- Outer wall of the cooling water's return path in the neck of a robot welding torch; it also carries current.
- Datum: the neck's coupling face. The centreline starts 14.5 mm ahead of it, runs straight to a corner at 228 mm, turns 45° on a 55 mm radius and ends 53 mm past the corner.
- Inside, on the same centreline: a 12 mm water divider, and within that a current tube with 35 mm² of copper.
- Outside, on the same centreline: a steel tube of 19 mm bore, which must stay insulated from this part and takes the crash loads.
- The flange at the rear and the head at the front are bored and turned to suit this part, and must join it watertight.
- 500 A, shared with the current tube. Water: 1.2 l/min, 5 bar.
- 400 a year.

Between the 12 mm divider and the 19 mm bore I have 3.5 mm a side for water, metal and insulation. I give the water 1 mm, the wall 1 mm and the insulation 1.5 mm, so the tube is 16 x 14.

Copper suits both jobs. The wall adds 47 mm² to the current tube's 35, so 500 A runs at 6 A/mm² with water against the metal. The return gap has 41 mm², and 1.2 l/min passes at 0.5 m/s. At 5 bar the hoop stress is only 0.5 x 7 / 1 = 3.5 MPa, so pressure doesn't set the wall.

It is stock tube, cut to about 264 mm. The neighbours follow the same bend and couldn't be slid over it afterwards. It is therefore nested with them while straight, filled, and bent once with the whole set. Both ends stay plain and square for silver brazing.

The part in OpenSCAD (millimetres):

```openscad
// Water jacket A.

$fn = 240;

NECK_REACH = 228;  // from the coupling face to the bend's corner
NECK_ANGLE = 45;
NECK_SEAT = 31;  // from the corner to the nozzle seat
BEND_R = 55;
JACKET_D = 16;
JACKET_BORE = 14;  // the water comes back inside it
JACKET_Z = -14.5;
JACKET_S = 22;

eps = 0.01;
bend_t = BEND_R * tan(NECK_ANGLE / 2);  // from the corner to either end of the bend

// A round bar along the neck, its two ends lengthened by extra.
module bar(d, extra = 0) {
    // from the coupling to the bend
    translate([0, 0, -NECK_REACH + bend_t - eps])
        cylinder(d = d, h = JACKET_Z + NECK_REACH - bend_t + eps + extra);

    // the bend
    translate([-BEND_R, 0, -NECK_REACH + bend_t])
        rotate([-90, 0, 0])
            rotate_extrude(angle = NECK_ANGLE)
                translate([BEND_R, 0])
                    circle(d = d);

    // from the bend to the front end
    translate([0, 0, -NECK_REACH])
        rotate([0, 180 + NECK_ANGLE, 0])
            translate([0, 0, bend_t - eps])
                cylinder(d = d, h = NECK_SEAT + JACKET_S - bend_t + eps + extra);
}

difference() {
    bar(JACKET_D);
    bar(JACKET_BORE, eps);
}
```
